- Each vehicle needs a left and a right one, 300 a year together.
- It closes the front end of a frame rail, is welded to the front of the post below it, and carries the bumper, the front panel and a mast.
- Datum: the foot of the post, on its centre line.
- The post is 40 wide and 190 high; the rail above is 40 wide and ends at 270, where the deck lies.
- Bumper bracket: M8 bolts at ±30, 25 and 75 up, pulled or pushed with 2 kN.
- Front panel: M6 screws 30 outboard, 125 and 215 up.
- Mast lug: an M8 screw 30 outboard, 256 up.
- A sensor with a nut 25.4 across corners passes 35 inboard, 128 up.
- A round tube, 25 with a wall of 2, runs along the rail's outer side and ends open on the plate's back, 32.5 outboard and 259 up. The mast screw's tip runs into it.
- Outdoors, painted with the frame.

The screws lie 10 outside the post's sides, so the plate must be stiff enough to carry them there and thick enough to hold threads. I cut it from 8 mm S355. An M8 gets a full diameter of thread, so the panel and mast screws need no nuts in a closed corner.

Two bumper bolts on one side pull 1 kN at 10 from the post: 10,000/(50 × 8²/6) = 19 MPa over the 50 between them.

The plate is 82 wide, which leaves 21 beside the post for weld and screws, and 268 high, 2 short of the deck. A notch 20 deep and 32 high clears the sensor's nut. The round tube's bore reaches 2 past that outer edge and 1.5 past that top, and two open slits would let rain in. So a round ear, 23 across and centred on the tube, covers the bore and ends on the middle of the tube's wall, 44 outboard and 270.5 up. It stays inside the tube's outline, so it meets nothing that the tube clears. The tube's end is welded to the plate all round before the frame is painted. The blank is flat and plain, so turned over it serves the other side. The threads are cut after welding, when heat can no longer pull them.

The part in build123d (millimetres):

```python
"""Nose plate. Closes a rail's front end and carries bumper, front panel and mast; +x is outboard, and y = 0 is the middle of its thickness."""

from build123d import *

DECK_Z = 590
RAIL_X = 235
END_T, END_PITCH = 8, 30  # the plate's thickness, and how far its screws stand from the rail's middle
NOSE_SCREW_Z = (445, 535)
SONAR_X, SONAR_Z = 200, 448
BRACKET_H = 100
BRACKET_Z = 370
BRACKET_BOLTS = [(x, z) for x in (-END_PITCH, END_PITCH) for z in (-25, 25)]
NOSE_Z = BRACKET_Z - BRACKET_H / 2
TAB_Z = 576
RAIL_W, EDGE_D, EDGE_Z, TUBE_WALL = 40, 25, 579, 2  # the round tube lies against the rail's outer side
CLEAR = {3: 3.4, 4: 4.5, 5: 5.5, 6: 6.6, 8: 9, 10: 11}  # ISO 273 clearance holes
CUT = Mode.SUBTRACT


def outline(corners):
    """A polygon; a third number rounds that corner."""
    with BuildSketch() as sketch:
        with BuildLine():
            Polyline([c[:2] for c in corners], close=True)
        make_face()
        for corner in corners:
            if len(corner) == 3:
                fillet(sketch.vertices().sort_by_distance((*corner[:2], 0))[0], corner[2])
    return sketch.sketch


def circles(centres, d):
    with BuildSketch() as sketch:
        with Locations(*centres):
            Circle(d / 2)
    return sketch.sketch


def disc(d, u=0, v=0):
    return circles([(u, v)], d)


def along_y(sketch, y0, y1, mode=Mode.ADD):
    """Extrudes a sketch in (x, z)."""
    extrude(Plane.XZ.offset(-y0) * sketch, amount=y1 - y0, dir=(0, 1, 0), mode=mode)


half, notch, sonar = 41, SONAR_X - RAIL_X + 14, SONAR_Z - NOSE_Z
with BuildPart() as plate:
    along_y(outline([(-half, 0, 4), (half, 0, 4), (half, DECK_Z - NOSE_Z - 2, 4), (-half, DECK_Z - NOSE_Z - 2, 4),
                     (-half, sonar + 16), (notch, sonar + 16, 5), (notch, sonar - 16, 5), (-half, sonar - 16)]), -END_T / 2, END_T / 2)
    along_y(disc(EDGE_D - TUBE_WALL, (RAIL_W + EDGE_D) / 2, EDGE_Z - NOSE_Z), -END_T / 2, END_T / 2)  # ear that covers the round tube's bore
    along_y(circles([(x, BRACKET_H / 2 + z) for x, z in BRACKET_BOLTS], CLEAR[8]), -END_T, END_T, CUT)
    along_y(disc(8, END_PITCH, TAB_Z - NOSE_Z), -END_T, END_T, CUT)
    along_y(circles([(END_PITCH, z - NOSE_Z) for z in NOSE_SCREW_Z], 6), -END_T, END_T, CUT)

result = plate.part
```
